On our folding drone each rotor has two hinged blades hanging on upright pins of a plastic hub. This part keeps them on, and the owner takes it off to change a blade.

Take the top of the hub's central boss as z = 0. The boss is 3.6 mm across, with a pilot for a 1.4 x 4 mm tapping screw. The pins are 2.5 mm in diameter, 5.6 mm each side of the centre, and end at z = 0.7. The blade eyes are 6.6 mm across with their tops at z = -0.1, and must swing freely. Another arm passes over the hub at z = 2.2 when the craft is folded, and the screw's head, 2.7 mm across and 1.2 mm high, must clear it too. Each blade lifts 0.25 N at 9,900 rpm; furniture hits harder. Vibration must not work it loose. 800,000 a year.

The cap rests on the central boss and not on the blades. The screw can be driven tight and the eyes still have their 0.1 mm.

It is a round-ended bar, 18 x 7.4 mm, which covers both eyes to their outer edges. It is 1.7 mm thick. Two blind sockets, 2.65 mm across and 0.8 mm deep, drop over the pin ends with 0.1 mm left above them. They key the cap to the hub, so it cannot turn and undo its screw, and 0.9 mm of plastic stays over each pin.

The head sits in a 3.1 mm counterbore 0.9 mm deep, on a 0.8 mm floor. Its top comes to about z = 2.0, just under the passing arm. A 0.4 mm round softens the upper edge for fingers. The shape draws straight from a two-part mould in ABS, which is stiff and tough enough for the small lift and the knocks.

The model, in CadQuery:

```python
"""Hub cap. Keyed on the two blade pins, so that the rotor's torque never reaches its screw. The top of the hub's central boss is at z = 14.3 here."""

import cadquery as cq

SMALL = dict(d=1.4, length=4, pilot=1.1, clear=1.7, sink=3.1, boss=3.2)
HUB_CAP = 14.3
HUB_TOP = 16
HUB_L, HUB_W, HUB_SCREW_SEAT = 18, 7.4, 15.1
BLADE_PIVOT = 5.6
BLADE_PIN_D = 2.5
BLADE_PIN_IN = 0.8

BLADE_PINS = [(BLADE_PIVOT, 0), (-BLADE_PIVOT, 0)]

cap = (
    cq.Workplane("XY", origin=(0, 0, HUB_CAP))
    .slot2D(HUB_L, HUB_W)
    .extrude(HUB_TOP - HUB_CAP)
    .faces(">Z")
    .edges()
    .fillet(0.4)
    .faces("<Z")
    .workplane(origin=(0, 0, 0))
    .pushPoints(BLADE_PINS)
    .hole(BLADE_PIN_D + 0.15, BLADE_PIN_IN)
    .faces(">Z")
    .workplane(origin=(0, 0, 0))
    .cboreHole(SMALL["clear"], SMALL["sink"], HUB_TOP - HUB_SCREW_SEAT)
)

result = cap
```
